- Job: hold a servo motor's stator, carry its heat outward and form the body between two housings, 34 mm apart.
- Datum: front end, z rearward; y up, angles anticlockwise seen from the rear.
- Stator: steel ring Ø55, 25 long, front face at z 9.5. It has a half-round notch for a 2 × 6 pin at 23°.
- Front housing: spigot Ø53.98 × 3.2 with an O-ring. Rear housing: spigot Ø57.18 × 2.5.
- Four M3 screws pass through on Ø63, at 31° and every 90°.
- Clocking pins Ø2, 10 mm of each in this part, on Ø63: front at 239°, rear at 59°.
- Room: 60 mm square, with Ø11 kept free round (±24.75, ±24.75) for mounting screws.
- Load: 2.23 Nm from the stator, which must stay tight at 100 °C.
- Wet, dusty surroundings; 30,000 a year.

The outside is the same along its whole length, so it is extruded in 6063-T6, sawn to 34 mm and bored. The aluminium carries the heat, and paint protects it.

The stator is held by shrinking. A bore of 54.91 grips the 55 mm ring with 0.09. Aluminium outgrows steel by about 0.05 up to 100 °C, so 0.04 remains. The mean hoop stress is about 0.09 / 55 × 69 GPa = 113 MPa. Half of a 2.04 mm hole in the wall takes the pin, as a second hold against turning.

The front bore is 54.02, for the O-ring's spigot. Being smaller, it leaves a shoulder at z 9.5 against which the stator stops. The rear mouth is 57.22. There the wall is thinnest, 0.9 mm at the corner reliefs before the 0.3 mm edge chamfer, but only over the last 2.7 mm, behind the grip.

The screw holes are 3.4 mm and lie in the thick lobes beside the reliefs.

The model, in CadQuery:

```python
"""Stator frame."""

import math
import cadquery as cq

SIDE = 60
MOUNT_PCD = 70
Z_FRAME = 9
Z_WIRING = 43
FRAME_L = Z_WIRING - Z_FRAME
RELIEF_R = 5.5  # room for the mounting screws and their key
EDGE_R = 1.4
SEAM = 0.3  # chamfer at the joints of the body
LEAD_IN = 0.5
EDGE_BREAK = 0.3
TIE_PCD = 63
TIE_ANGLE = 31
TIE_HOLE = 3.4
COVER_SCREW_ANGLE = 90 - TIE_ANGLE
REGISTER_BORE = 54.02
FRAME_MOUTH = 57.22
FRAME_SPIGOT = (57.18, 2.5)
DOWEL = (2, 16, 0.4)  # ISO 8752: diameter, length, wall
DOWEL_OUT = 6
SLOTS = 12
STATOR_D = 55
FRAME_BORE = 54.91  # shrink fit, still 0.04 tight at 100 C
Z_STACK = 18.5
STATOR_KEY = (2, 6)
KEY_PLAY = 0.04
PHASE_ANGLE = 83
STATOR_ANGLE = PHASE_ANGLE - 90


def polar(radius, angle):
    return radius * math.cos(math.radians(angle)), radius * math.sin(math.radians(angle))


def circle_of(pcd, count, first=0):
    return [polar(pcd / 2, first + 360 * k / count) for k in range(count)]


MOUNTS = circle_of(MOUNT_PCD, 4, 45)
TIES = circle_of(TIE_PCD, 4, TIE_ANGLE)
COVER_SCREWS = circle_of(TIE_PCD, 4, COVER_SCREW_ANGLE)
UPPER_DOWEL, LOWER_DOWEL = COVER_SCREWS[0], COVER_SCREWS[2]
TOOTH_ANGLES = [STATOR_ANGLE + 360 * k / SLOTS for k in range(SLOTS)]
STATOR_KEY_AT = polar(STATOR_D / 2, TOOTH_ANGLES[1])


def half_section(*points):
    """(radius, z) corners of a turned shape."""
    return cq.Workplane("XZ").polyline(points).close()


MOUTH_FLOOR = FRAME_L - FRAME_SPIGOT[1] - 0.2
DOWEL_IN = DOWEL[1] - DOWEL_OUT

corner = MOUNTS[0][0] - RELIEF_R + SIDE / 2
reliefs = (
    cq.Workplane("XY")
    .rarray(2 * corner, 2 * corner, 2, 2)
    .rect(SIDE, SIDE)
    .extrude(FRAME_L)
    .edges("|Z")
    .fillet(RELIEF_R)
)
body = (
    cq.Workplane("XY")
    .rect(SIDE, SIDE)
    .extrude(FRAME_L)
    .cut(reliefs)
    .faces("<X or >X or <Y or >Y")
    .edges("|Z")
    .fillet(EDGE_R)
    .faces(">Z")
    .edges()
    .chamfer(SEAM)
)

front, seat, mouth, step = REGISTER_BORE / 2, FRAME_BORE / 2, FRAME_MOUTH / 2, Z_STACK - Z_FRAME
bore = half_section(
    (0, 0), (front + LEAD_IN, 0), (front, LEAD_IN), (front, step), (seat, step), (seat, MOUTH_FLOOR - EDGE_BREAK),
    (seat + EDGE_BREAK, MOUTH_FLOOR), (mouth, MOUTH_FLOOR), (mouth, FRAME_L), (0, FRAME_L),
).revolve(360, (0, 0, 0), (0, 1, 0))

tie_holes = cq.Workplane("XY").pushPoints(TIES).circle(TIE_HOLE / 2).extrude(FRAME_L)
lower_dowel_hole = cq.Workplane("XY", origin=(*LOWER_DOWEL, 0)).circle(DOWEL[0] / 2).extrude(DOWEL_IN)
upper_dowel_hole = (
    cq.Workplane("XY", origin=(*UPPER_DOWEL, FRAME_L - DOWEL_IN)).circle(DOWEL[0] / 2).extrude(DOWEL_IN)
)
key_hole = (
    cq.Workplane("XY", origin=(*STATOR_KEY_AT, MOUTH_FLOOR))
    .circle((STATOR_KEY[0] + KEY_PLAY) / 2)
    .extrude(-STATOR_KEY[1])
)

frame = (
    body.cut(bore)
    .cut(tie_holes)
    .cut(lower_dowel_hole)
    .cut(upper_dowel_hole)
    .cut(key_hole)
)

result = frame
```
